The sheet cover over a wafer loader is open on one side, above a beam, and fingers could reach the moving parts there. Design the piece that closes this side; it belongs to the cover and comes off with it.

Heights are from the beam's top, and distances from the inner face of the cover's front sheet. The cover's top sheet has its underside at 143.5 mm and runs back to 446 mm. A plate 15 mm thick lies on the beam from 263 mm onward. The cover is pushed on level, from the front toward the back, and mustn't scrape on beam or plate. Cleanroom, wiped with alcohol; 40 a year.

Nothing loads this side but a hand, so I use one flat piece of 1.5 mm stainless 304. It's laser-cut and welded to the cover's front and top sheets, and passivated with the cover after that, because the weld's heat spoils the passive layer. Two pieces, one for each level, would only add a seam to wipe.

The piece is 446 mm long, and its lower edge has a step. For the first 262 mm it runs 1 mm over the beam, which makes the piece 142.5 mm high. Behind that it rises by 15 mm and clears the plate by 1 mm as well. The step's upright edge stops 1 mm short of the plate when the cover is home. So the cover slides on level without rubbing, and the gap that's left is too narrow for a finger. All corners are rounded to 2 mm for the people who handle the cover.

The part in CadQuery (millimetres):

```python
"""Handler cover cheek. It stands over the beam, and steps up over the plate on it, here called the bridge.

The origin is the middle of the outline, 72.25 over the beam's top and 223 from the cover's front sheet.
x points toward that sheet and y up. `front` and `rear` are the machine's: `rear` is the end at the cover's front sheet.
"""

import cadquery as cq

SHEET = 1.5
LOADER_TOP = 1155
PULLER_BEAM_Y = (887, 1560)
BRIDGE_Y = (1150, 1338)
BRIDGE_T = 15
HANDLER_COVER_Z = (1022, 1300)
HANDLER_COVER_L = 446
CHEEK_Z = (LOADER_TOP + 1, HANDLER_COVER_Z[1] - SHEET)


def extent(span):
    return abs(span[1] - span[0])


def both(width, about=0):
    return (about - width / 2, about + width / 2)


(front, rear), (low, high) = both(HANDLER_COVER_L), both(extent(CHEEK_Z))
step_u = rear - (BRIDGE_Y[0] - 1 - PULLER_BEAM_Y[0])

result = (
    cq.Workplane("XY")
    .polyline([(rear, low), (rear, high), (front, high), (front, low + BRIDGE_T), (step_u, low + BRIDGE_T), (step_u, low)])
    .close()
    .extrude(SHEET)
    .edges("|Z")
    .fillet(2)
)
```
